Please design the 500 mm body of a linear axis; 500 a year. A wheeled carriage and a toothed belt run inside it. Datum: centre line and underside; the belt axis is 22.3 mm up. The carriage is 44.8 mm wide and reaches 13.2 mm above, or 15.8 over its middle 20 mm, and 12.3 mm below that axis; its slopes lie 17.6 mm from it.

- Four hard steel raceway strips, 8 × 0.8 mm, lie at 45°, two up and two down. Running faces are 18.7 mm from the belt axis, strip middles 11.5 mm along the slope toward the side walls. They must stay put. One strip takes 988 N from two wheels. These are 6.5 mm wide, bevelled at 45° to a 5.4 mm tread that runs on the strip's middle.
- The belt is 20 mm wide and wanders 0.5 mm a side. Its runs lie 6.4 to 8.3 and 36.3 to 38.2 mm up.
- A 16 mm wide bar on the carriage passes out through the top. A plate travels above, its underside at 41.5 mm.
- End pieces: four M4 at ±21 mm, 9 and 34 mm up; 3 mm pins at ±27 mm, 17.8 mm up.
- Switch brackets sit 30 mm from the centre line, on a 6 mm T-slot 30 mm up. Users want more such slots, also underneath.
- Dry, dusty air.

The section is constant and 500 pieces need 250 m a year, so I extrude it in 6063-T6, 60 × 40 mm, then saw, face and anodise it.

The cavity's four slopes lie 19.5 mm from the belt axis; the 0.8 mm strips bring the running faces to 18.7. Each strip lies between two ribs, which are rolled 0.5 mm over its edges. That holds it along its whole length without screw heads in the wheels' way.

The top opening is 18 mm: 1 mm a side for the bar, and 1 mm less a side than the belt, which therefore screens the cavity. A channel 22 mm wide, just under the lower run, leaves it 2.4 mm above the 4 mm floor.

Each side has T-slots 10 and 30 mm up, and two more lie underneath, 40 mm apart. Those underneath are 11 mm wide behind the lips, so that hammer nuts can turn. The four M4 holes are cored by the die and only need tapping, 13 mm deep.

The model, in build123d:

```python
"""Beam. z = 0 is the belt axis, 22.3 mm above the underside; x = 0 is the centre line, and y runs along the beam from one end."""

import math
from build123d import *

AXIS_Z = 22.3
LEAD = 0.3  # lead-in at the mouth of each tapped or reamed hole
CORE = {3: 2.5, 4: 3.3, 5: 4.2, 6: 5.0, 8: 6.8}
DOWEL_D = 3
DOWEL_HOLE = 6.5
FIT = 0.02  # pin holes are reamed this much under to press, or over to slip
BEAM_L, BEAM_W, BEAM_H, BEAM_R = 500, 60, 40, 1
TOP, BOTTOM = BEAM_H - AXIS_Z, -AXIS_Z
OPENING, LIP_T = 18, 1.3
REBATE_W, ROOF = 23, 14  # the belt's edges run under the lips
BEAM_SLOPE = 19.5  # centre line to each of the cavity's four 45 degree slopes
STRIP_W = 8
STRIP_T = 0.8
RACE = BEAM_SLOPE - STRIP_T
RIB_W, RIB_LAP, RIB_LIP = 1.3, 0.5, 0.5  # a rib beside each edge of a strip is rolled over it
RIB_PLAY, RIB_RISE = 0.2, 0.45  # as extruded a rib stands this far off the strip, and this much higher
CHANNEL_W, FLOOR_T = 22, 4
SLOT_W, SLOT_LIP = 6, 1.7  # 20-series framing, slot 6
SIDE_ROOM, FOOT_ROOM = (10, 5.2, 2.6), (11, 6, 2.5)  # width behind the lips, depth from the beam's face, and bevel; hammer nuts turn in the foot slots
SIDE_SLOTS = (10 - AXIS_Z, 30 - AXIS_Z)
FOOT_SLOT_X = 20
PORTS = [(x, z - AXIS_Z) for x in (-21, 21) for z in (9, 34)]
PORT_THREAD = 13
BEAM_DOWELS = [(x, -4.5) for x in (-27, 27)]
BELT_WAY = TOP - LIP_T  # the belt runs under this height all along
WHEEL_OFFSET = 11.5
ROOT2 = math.sqrt(2)
DOWN = (Align.CENTER, Align.CENTER, Align.MAX)


def facing(normal, points):
    """Places on a face, each with its z pointing out of the metal."""
    return Locations(*[Plane(origin=p, z_dir=normal).location for p in points])


def across(points, y):
    return [(x, y, z) for x, z in points]


def reamed(d, depth, lead=LEAD):
    Cylinder(d / 2, depth, align=DOWN, mode=Mode.SUBTRACT)
    if lead:
        Cone(d / 2, d / 2 + lead, lead, align=DOWN, mode=Mode.SUBTRACT)


def t_slot(inner, depth, bevel):
    """Outline of a T-slot from lip to lip: along the face, and into it."""
    half = [(SLOT_W / 2, 0), (SLOT_W / 2, SLOT_LIP), (inner / 2, SLOT_LIP), (inner / 2, depth - bevel), (inner / 2 - bevel, depth)]
    return [(-a, d) for a, d in half] + half[::-1]


def strip_groove(rolled):
    """Corners (x, z, radius) round an upper strip's groove, toward the side wall; its outer rib runs on into the cavity's corner."""
    near, far, top = WHEEL_OFFSET - STRIP_W / 2, WHEEL_OFFSET + STRIP_W / 2, RACE - RIB_LIP
    if rolled:
        flank = [(-RIB_LAP, top, 0.4), (-RIB_LAP, RACE, 0), (0, RACE, 0), (0, BEAM_SLOPE, 0)]
    else:
        flank = [(RIB_PLAY, top - RIB_RISE, 0.4), (RIB_PLAY, BEAM_SLOPE, RIB_PLAY)]
    back = [(RIB_W, BEAM_SLOPE, 0.4), (RIB_W, flank[0][1], 0.4)]
    corners = [(near - off, out, r) for off, out, r in back + flank] + [(far + off, out, r) for off, out, r in flank[::-1]]
    return [((out + along) / ROOT2, (out - along) / ROOT2, r) for along, out, r in corners]


def beam_outline(rolled=True):
    """Corners (x, z, radius) of the extrusion, with its ribs rolled over or as they leave the die."""
    side, slope, groove = BEAM_W / 2, BEAM_SLOPE * ROOT2, strip_groove(rolled)
    half = [(FOOT_SLOT_X + a, BOTTOM + d, 0.4) for a, d in t_slot(*FOOT_ROOM)] + [(side, BOTTOM, BEAM_R)]
    half += [(side - d, z + a, 0.4) for z in SIDE_SLOTS for a, d in t_slot(*SIDE_ROOM)] + [(side, TOP, BEAM_R)]
    half += [(x, z, 0.4) for x, z in [(OPENING / 2, TOP), (OPENING / 2, BELT_WAY), (REBATE_W / 2, BELT_WAY), (REBATE_W / 2, ROOF)]]
    half += [(slope - ROOF, ROOF, 1), *groove, ((RACE - RIB_LIP) * ROOT2, 0, 1), *[(x, -z, r) for x, z, r in groove[::-1]]]
    half += [(CHANNEL_W / 2, CHANNEL_W / 2 - slope, 1), (CHANNEL_W / 2, BOTTOM + FLOOR_T, 1)]
    return half + [(-x, z, r) for x, z, r in half[::-1]]


def rounded(corners):
    """A sketch through corners (x, y, radius)."""
    with BuildSketch() as sketch:
        Polygon(*[c[:2] for c in corners], align=None)
        for radius in sorted({c[2] for c in corners} - {0}):
            fillet([v for v in sketch.vertices() if any(r == radius and math.dist((v.X, v.Y), (x, y)) < 1e-4 for x, y, r in corners)], radius)
    return sketch.sketch


rolled = True

with BuildPart() as part:
    with BuildSketch(Plane.XZ):
        add(rounded(beam_outline(rolled)))
        with Locations(*PORTS):
            Circle(CORE[4] / 2, mode=Mode.SUBTRACT)
    extrude(amount=-BEAM_L)
    for y, way in ((0, -1), (BEAM_L, 1)):
        with facing((0, way, 0), across(PORTS, y)):
            reamed(4, PORT_THREAD)
        with facing((0, way, 0), across(BEAM_DOWELS, y)):
            reamed(DOWEL_D - FIT, DOWEL_HOLE)

result = part.part
```
